Under the nose of a robot's arm, a ball spline nut sticks out and turns, and it needs a cover against fingers and dirt that also looks finished, at 1,000 a year. Down from the arm's flat underside, which is 91 mm across here, the nut's fixed body is 66 mm wide to a depth of 15 mm, and its turning end is 40 mm wide to 39 mm, with a rubber ring of the same width to 45 mm. A 48 mm collar on the tool shaft rises to that rubber and may follow as it gives way, without touching the cover. The arm has holes for three M3 screws on a 77 mm circle; the hall is dry.

The cover follows the nut in two steps: 90 mm across for the first 20 mm, then 55 mm down to 45 mm. This keeps the nose slim where the tool works. It is open below, with about 50 mm clear, so the collar can follow the rubber inside with 1 mm all round.

The screws go in from below. Each sits in a 6.8 mm well that runs up through the wide step to a 2 mm seat against the arm, so short screws do and no heads stand out. The wells' walls just pass the nut's fixed body, which is why they are only 1.7 mm thick.

At this volume, moulding in ABS pays and gives the coloured surface without paint. Walls are 2 mm, the outside leans in by 1 to 1.5° toward the bottom, and the wells widen downward, so everything leaves the mould along one axis.

The model, in build123d:

```python
"""Nose cover."""

import math
from build123d import *

CLEAR = {2.5: 2.9, 3: 3.4, 4: 4.5, 5: 5.5, 6: 6.6, 8: 9}
NOSE_STEPS, NOSE_BLEND = ((90, 20), (55, 45)), 7  # diameter and depth of the nose cover's steps
NOSE_WALL, NOSE_DRAFT, NOSE_CIRCLE, NOSE_WELL = 2, 1, 77, 6.8


def around(circle, count, start=0, x=0):
    """Evenly spaced places on a circle."""
    return [polar(circle / 2, start + k * 360 / count, x) for k in range(count)]


def polar(radius, angle, x=0):
    return x + radius * math.cos(math.radians(angle)), radius * math.sin(math.radians(angle))


def slope(angle):
    return math.tan(math.radians(angle))


NOSE_SCREWS = around(NOSE_CIRCLE, 3)
CENTRE = [(0, 0)]


def turned(profile, places=CENTRE, mode=Mode.ADD, on=Plane.XY):
    """A profile of (diameter, z), revolved at each place."""
    with BuildSketch(Plane.XZ) as section:
        Polygon(*[(d / 2, z) for d, z in profile], align=None)
    solid = Solid.revolve(section.sketch.face(), 360, Axis.Z)
    add([on.location * Pos(x, y) * solid for x, y in places], mode=mode)


def disc(d, z0, z1, places=CENTRE, mode=Mode.ADD, on=Plane.XY):
    turned([(0, z0), (d, z0), (d, z1), (0, z1)], places, mode, on)


def holes(d, z0, z1, places=CENTRE, on=Plane.XY):
    disc(d, z0, z1, places, Mode.SUBTRACT, on)


def nose_body(wall=0):
    """The nose cover's two steps, or the room inside them, which is open below."""
    (upper, step), (lower, depth) = NOSE_STEPS
    upper, lower, step, depth = upper / 2 - wall, lower / 2 - wall, wall - step, -depth
    with BuildPart() as body:
        with BuildSketch(Plane.XZ) as section:
            Polygon((0, 0), (upper, 0), (upper + step * slope(1.5), step), (lower, step), (lower + (depth - step) * slope(NOSE_DRAFT), depth), (0, depth), align=None)
            fillet([v for v in section.vertices() if abs(v.X - lower) < 1e-3], NOSE_BLEND + wall)
            fillet([v for v in section.vertices() if v.Y < -1 and v.X > upper - 2], max(3 - wall, 1))
        revolve(axis=Axis.Z)
    return body.part


step = NOSE_STEPS[0][1]
with BuildPart() as room:
    add(nose_body(NOSE_WALL))
    turned([(0, 0), (NOSE_WELL + 3.4, 0), (NOSE_WELL + 4.2, -step - 4), (0, -step - 4)], NOSE_SCREWS, Mode.SUBTRACT)
with BuildPart() as cover:
    add(nose_body())
    add(room.part, mode=Mode.SUBTRACT)
    turned([(0, -NOSE_WALL), (NOSE_WELL, -NOSE_WALL), (NOSE_WELL + 0.8, -step - 4), (0, -step - 4)], NOSE_SCREWS, Mode.SUBTRACT)
    holes(CLEAR[3], -NOSE_WALL, 0, NOSE_SCREWS)

result = cover.part
```
